Laboratory staff strip a bioreactor's glass vessels for washing. A steel ring clamps the foot of each glass to its base, and these nuts pull the ring down.

- Stud: M6, stainless steel, standing 11 mm above the ring when clamped.
- Ring: flat top, 6.6 mm holes, outer edge 8.5 mm from the stud's axis.
- Glass wall: 16 mm from the stud's axis, on the inner side.
- Pressure load: up to 383 N on each nut, with more needed to squeeze the seal.
- Tightened and loosened by bare fingers, at up to 1 N m.
- No stud end may stand out where hands work.
- Washed often, and steamed at 121 °C.
- Ten go into each system, which makes 3,000 a year.

Fingers have to supply the whole clamp force. At 1 N m a greased M6 thread pulls about 1 / (0.2 × 0.006) = 830 N, which covers the 383 N of pressure and leaves the rest for the seal. On a knurled head 21 mm across, that torque takes 1 / 0.021 = 48 N from thumb and finger each. The head still leaves more than 5 mm to the glass.

A head this wide would overhang the ring's edge by 2 mm. The nut therefore stands on a 12 mm collar, 4 mm high, which rests wholly on the ring. The smaller face also wastes less torque in friction.

The thread is 12.2 mm long, so the stud ends 1.2 mm inside it. A shallow recess, 16 mm wide, surrounds its upper end.

The shape is round throughout, so I turn, knurl and tap it from bar. 316L withstands washing and steam, and has no plating for the thread to wear away. Dry, though, it can seize on the stainless stud, and the friction factor rises from 0.2 to 0.3 or more. Then 1 N m pulls at most 1 / (0.3 × 0.006) = 556 N, which leaves 173 N for the seal instead of about 450 N. So thread and collar need a smear of steam-proof grease, renewed whenever washing has stripped it.

The model, in CadQuery:

```python
"""Thumb nut."""

import cadquery as cq

M6 = (6, 1)

NUT_GRIP = (4, 13)

low, top = NUT_GRIP

grip = (
    cq.Workplane("XY", origin=(0, 0, low))
    .circle(21 / 2)
    .extrude(top - low)
    .edges("%CIRCLE")
    .chamfer(0.6)
)

nut = (
    cq.Workplane("XY")
    .circle(12 / 2)
    .extrude(low)
    .faces("<Z")
    .edges()
    .chamfer(0.3)
    .union(grip)
    .faces(">Z")
    .workplane(origin=(0, 0, top))
    .cboreHole(M6[0], 16, 0.8)
)

result = nut
```
